A pull-out bread board tips over this rail, which spans a 350 mm opening between two posts and also carries the stop of the drawer beneath it. Taking the centre of the posts' mortises as datum (round-ended, 28 mm front to back, 8 high, 15.5 deep), the board's underside is 11.1 mm above, the drawer's top edge 5.9 mm below, the posts' front 26.5 mm ahead, and the board's side tracks begin 18.5 mm behind. The stop is a 15 mm thick turning piece held flat on the rear face by a 3.5 × 35 mm wood screw, 20 mm right of the middle and 3.6 mm up, which can be pulled with 310 N; the board can press down with 350 N, and 2,000 rails are needed a year.

Only 17 mm separates the board from the drawer, so the rail is 15 mm high. Its top carries the board and its underside clears the drawer by 2 mm. It is pine, 37 mm deep, and its rear face is flush with the start of the tracks.

With all 350 N at mid-span, the stress is 350 × 350/4 over 37 × 15²/6 mm³, about 22 MPa. Clear pine breaks at about 80 MPa. With a stiffness of 10,000 MPa, the rail would then sag 350 × 350³/(48 × 10,000 × 37 × 15³/12), about 3 mm, and touch the drawer. But the board lies along the whole rail, and the same load spread evenly sags it 5/8 as much, about 1.9 mm, which just clears.

The tenons are 15 × 21.5 × 7.8 mm and lie flush with the underside, with no shoulder below, because the mortises sit that low. Their square corners fit the mortises' round ends as cut.

A 2.3 mm pilot hole, 22 mm deep, enters the rear face at the stop's pivot, at mid-height. The screw reaches 20 mm into the rail. I estimate its hold at about 700 N, still to be tested.

The model, in CadQuery:

```python
"""Thin rail."""

import cadquery as cq

WIDTH = 400
WALL = 25  # uprights and sides, flush inside so that the walls guide the drawers
OPENING = WIDTH - 2 * WALL
FRAME_D, FACING_T = 45, 8  # depth of the uprights, and of the facings on other rails; this one has none, and stands back as far
RAIL_D = FRAME_D - FACING_T
RAIL_H, THIN_H = 25, 15
FIT = 0.2  # room for glue
JOINT = 8
TENON_L = 15
TENON_T = JOINT - FIT
TENON_W = 21.5  # its corners just meet the mortise's round ends
BUTTON_X = 20  # the stop's pivot, right of the middle
SCREW_PILOT = 2.3
PILOT_L = 22


def make_plain_rail(height=RAIL_H, under=RAIL_H / 2):
    """Origin: midway between the tenons; under is the wood below it."""
    tenons = cq.Workplane("XY").box(OPENING + 2 * TENON_L, TENON_W, TENON_T)
    return (
        cq.Workplane("XY", origin=(0, 0, -under))
        .box(OPENING, RAIL_D, height, centered=(True, True, False))
        .union(tenons)
    )


height = THIN_H
under = TENON_T / 2

back = cq.Workplane("ZX", origin=(BUTTON_X, RAIL_D / 2, height / 2 - under))
rail = make_plain_rail(height, under).copyWorkplane(back).hole(SCREW_PILOT, PILOT_L)

result = rail
```
